Distances run along an M3 × 0.5 screw, outward from the centre of a washer's ball nose.

- Job: a nut that grips the screw for fine setting, yet slides freely along it when the washer is unloaded.
- Washer hollow: 3.6 mm across at −1.5, widening at a 28° half-angle to 6.7 mm at 1.4, then straight to 3.1.
- The washer pushes with 4.5 N at least, and this must shut the nut. Friction adds about 7° to the taper when oiled.
- Open, the nut's thread must clear the screw's crests all round by about 0.1 mm.
- A finger head is pressed on from the front: 9.00 mm bore from 11.6 to 15.9, rear face at 16.2, and a 6.5 mm opening at 10.1 to 10.3.
- Torque from the head: 0.25 N·m, with 384 N along the screw.
- Oily, with chips. 3,000 a year.

The nut must be hard in the thread yet spring open under a very small force, so it is a collet of spring steel with two jaws and an uncut rear ring. Only the 3 mm nose is threaded. The rest is bored 3.1 mm and rides on the crests.

Each jaw bends on a flat leaf, 0.2 × 7.6 × 4.5 mm, hidden inside the head. Set 3.1° open, it pushes out with about 1 N, so 1.5 N of thrust shuts both. At 0.4 mm the leaves would need about 12 N. Their width carries the torque edgewise, and a 3 mm hole keeps them soft.

Opening lifts the thread at least 0.58 mm. The slit is 1.2 mm wide at the nose, because with 0.6 mm the half threads would still rub the screw.

It is tapped before slitting, so that the halves match, and hardened on a wedge to set the jaws open. The ring is 9.08 mm, a press fit.

CAD program (OpenSCAD, mm):

```openscad
// Split nut.

$fn = 96;

SCREW_D = 3;
BORE_D = 3.6;  // lets the screw sink into an open jaw's thread, which holds the nut while the washer shuts it
CUP_ANGLE = 28;
CUP_FLOOR = -1.5;
JAW_D = 6.4;
JAW_CREST = 3.1;
JAW_ROOT_D = 6;
PILOT_D = 5.2;  // the nose stays in the cup when open; only it is threaded
JAW_FROM = -1.2;
JAW_THREAD = 3;
GAP_W = 1.2;  // the wide mouth of the slit lets the half threads come clear
GAP_TO = 4.4;
SLIT_W = 0.6;  // sawn parallel
HEAD_FROM = 10.1;
HEAD_END = 16.2;
LIP_T = 0.2;
RING_D = 9;  // the uncut ring's straight knurl is tight in the head, the collar leads it in
PRESS = 0.08;
COLLAR_D = 8.9;
GUIDE_D = 3.1;  // ring and jaw roots ride on the thread's crests, and keep the open nut square
LEAF_T = 0.2;  // in the head each jaw bends on a flat leaf, wide for the torque
LEAF_FROM = 10.2;
LEAF_TO = 14.7;
LEAF_HOLE = 3;  // keeps the wide leaf soft, and leaves its edges to carry the torque
WINDOW_W = 4.4;  // between the leaves
WINDOW_R = 1.25;
LEAF_AT = [0, (WINDOW_W + LEAF_T) / 2, (LEAF_FROM + LEAF_TO) / 2];
EDGE = 0.3;  // chamfers
eps = 0.01;

// Radius of the taper that washer and jaws share.
function cup_r(z) = BORE_D / 2 + (z - CUP_FLOOR) * tan(CUP_ANGLE);

// Where that taper has this diameter.
function cup_z(d) = CUP_FLOOR + (d - BORE_D) / 2 / tan(CUP_ANGLE);

// Both ends of a 45 degree step between two diameters, behind the head's lip.
function flare(small, large) =
    [for (d = [small, large]) [d / 2, HEAD_FROM + LIP_T + (d - small) / 2]];

// Radius and height of the split nut's outside, from its nose to its ring.
function nut_profile(ring_d) = [
    [cup_r(JAW_FROM), JAW_FROM],
    [PILOT_D / 2, cup_z(PILOT_D)],
    [PILOT_D / 2, JAW_CREST - (JAW_D - PILOT_D) / 2],
    [JAW_D / 2, JAW_CREST],
    each flare(JAW_ROOT_D, COLLAR_D),
    [COLLAR_D / 2, LEAF_TO],
    [ring_d / 2, LEAF_TO + EDGE],
    [ring_d / 2, HEAD_END]
];

module nut() {
    difference() {
        rotate_extrude()  // the ring's knurl is drawn smooth
            polygon([
                [SCREW_D / 2, JAW_FROM],
                each nut_profile(RING_D + PRESS),
                [SCREW_D / 2, HEAD_END]
            ]);
        translate([0, 0, JAW_FROM + JAW_THREAD])
            cylinder(d = GUIDE_D, h = HEAD_END - JAW_FROM - JAW_THREAD + eps);
    }
}

module gap() {
    cube([2 * JAW_D, GAP_W, 2 * GAP_TO], center = true);
}

module slit() {
    cube([2 * JAW_D, SLIT_W, 2 * LEAF_AT.z], center = true);
}

module windows() {
    for (i = [-1:1])
        translate([0, i * (WINDOW_W + LEAF_T), LEAF_AT.z])
            rotate([90, 0, 90])
                linear_extrude(height = 2 * JAW_D, center = true)
                    offset(r = WINDOW_R)
                        offset(delta = -WINDOW_R)
                            square([WINDOW_W, LEAF_TO - LEAF_FROM], center = true);
}

module leaf_holes() {
    translate(LEAF_AT)
        rotate([90, 0, 0])
            cylinder(d = LEAF_HOLE, h = 2 * RING_D, center = true);
}

difference() {
    nut();
    gap();
    slit();
    windows();
    leaf_holes();
}
```
